In each arm of a robot's wrist fork, a short cross shaft takes drive from a bevel gear to a belt pulley. Its bearings need a carrier that goes in from outside with the shaft and gear already fitted. Heights run outward from the gear's apex.

- Fork: seat face at 122 mm, with an 82 mm bore 18 mm deep below it and four M6 threads on a 98 mm circle. A 116 mm area is machined flat.
- Gear: 79 mm across, ending at 57 mm. Pulley: begins at 160 mm.
- Shaft: 20 mm bearing journals at 58 to 70 and 148 to 160 mm, 25 mm between them.
- One bearing must fix the gear's position; the other must allow for heat.
- Grease on the gear side must not reach the belt.
- Up to 47 N m at peak and 3,250 rpm.

Two per robot, 200 a year.

Because the 79 mm gear passes the fork's 82 mm bore, the carrier can be a single turned sleeve. I make it from 7075 bar: light, and all its seats are bored on one axis.

A pilot in the 82 mm bore centres it, and a 112 × 8 mm flange with four 6.6 mm holes sits on the fork's face. On either side the sleeve is 56 mm across, which leaves 7 mm of wall round the 42 mm bearings.

The ball bearings stand 90 mm apart between centres. The one by the gear sits 0.02 mm tight against a shoulder, and the gear's thrust keeps it there under load. But aluminium grows faster than steel: once both are some 40 °C warmer the press is gone, and an idling shaft can creep toward the mesh. So I also bond the outer ring in with retaining compound, which holds it when the press is gone. The sleeve is warmed to 100 °C and the compound put on the cold ring, so that it isn't wiped off on the way in. The one by the pulley sits in a slightly larger bore with 0.5 mm behind it, and slides as the shaft warms.

Just inside the outer bearing, a 35 mm seat takes a lip seal on the 25 mm shaft. It keeps the gear grease away from the belt. Flange sealant on the fork's face closes the other way out, round the pilot.

The part in FreeCAD (millimetres):

```python
"""Bearing cartridge."""

import math
import FreeCAD as App
import Part
from FreeCAD import Vector

CLEARANCE = {3: 3.4, 4: 4.5, 6: 6.6, 8: 9, 10: 11, 12: 13.5, 16: 17.5, 24: 26}
LEAD = 0.8
SLIP = 0.04
SNUG = 0.02
CROSS_BEARING = {"bore": 20, "od": 42, "width": 12}
CROSS_SEAL = {"bore": 25, "od": 35, "width": 7}
FORK_FLOOR = 122
CARTRIDGE_D, CARTRIDGE_Y, CARTRIDGE_T = 82, (58, 160), 8
CARTRIDGE_RING = {"pcd": 98, "count": 4, "m": 6}


def spots(ring, z):
    angles = [math.radians(360 * (k + 0.5) / ring["count"]) for k in range(ring["count"])]
    return [Vector(ring["pcd"] / 2 * math.cos(a), ring["pcd"] / 2 * math.sin(a), z) for a in angles]


def turned(profile):
    """A solid of revolution about the Z axis, from (radius, height) corners."""
    points = [Vector(r, 0, z) for r, z in profile]
    face = Part.Face(Part.makePolygon(points + points[:1]))
    return face.revolve(Vector(0, 0, 0), Vector(0, 0, 1), 360)


def stepped(outside, inside, lead=LEAD):
    """The corners of a turned piece, outside and inside, from (diameter, from, to) steps, with a chamfer on each free edge."""
    def corners(steps, way):
        points = []
        for k, (d, z0, z1) in enumerate(steps):
            c0, c1 = (min(lead, way * (d - steps[n][0]) / 4) if 0 <= n < len(steps) else lead for n in (k - 1, k + 1))
            points += [(d / 2 - way * c0, z0), (d / 2, z0 + c0)] if c0 > 0.13 else [(d / 2, z0)]
            points += [(d / 2, z1 - c1), (d / 2 - way * c1, z1)] if c1 > 0.13 else [(d / 2, z1)]
        return points
    return corners(outside, 1), corners(inside, -1)


def lathed(profile):
    return turned([*profile[0], *profile[1][::-1]])


BEARING_YS = (CARTRIDGE_Y[0], CARTRIDGE_Y[1] - CROSS_BEARING["width"])
BETWEEN_BEARINGS = (BEARING_YS[0] + CROSS_BEARING["width"], BEARING_YS[1])
BEARING_SEAT, BEARING_FLOAT = CROSS_BEARING["od"] - SNUG, 0.5  # the gear's bearing is bonded into 42 N7 with retaining compound; the pulley's floats in 42 H7
SEAL_YS = (BEARING_YS[1] - BEARING_FLOAT - CROSS_SEAL["width"] - 1, BEARING_YS[1] - BEARING_FLOAT)
CARTRIDGE_BORES = [(BEARING_SEAT, CARTRIDGE_Y[0], BETWEEN_BEARINGS[0]), (36, BETWEEN_BEARINGS[0], SEAL_YS[0] - 4), (31, SEAL_YS[0] - 4, SEAL_YS[0]), (CROSS_SEAL["od"], *SEAL_YS),
                   (CROSS_BEARING["od"] + 0.01, SEAL_YS[1], CARTRIDGE_Y[1])]
CARTRIDGE = stepped([(56, CARTRIDGE_Y[0], FORK_FLOOR - 18), (CARTRIDGE_D - SLIP, FORK_FLOOR - 18, FORK_FLOOR), (112, FORK_FLOOR, FORK_FLOOR + CARTRIDGE_T),
                     (56, FORK_FLOOR + CARTRIDGE_T, CARTRIDGE_Y[1])], CARTRIDGE_BORES)  # fitted with flange sealant on the fork's face
CARTRIDGE_HOLES = [Part.makeCylinder(CLEARANCE[CARTRIDGE_RING["m"]] / 2, CARTRIDGE_T + 1, spot)
                   for spot in spots(CARTRIDGE_RING, FORK_FLOOR - 1)]


def make_bearing_cartridge():
    return lathed(CARTRIDGE).cut(CARTRIDGE_HOLES)


result = make_bearing_cartridge()
Part.show(result)
```
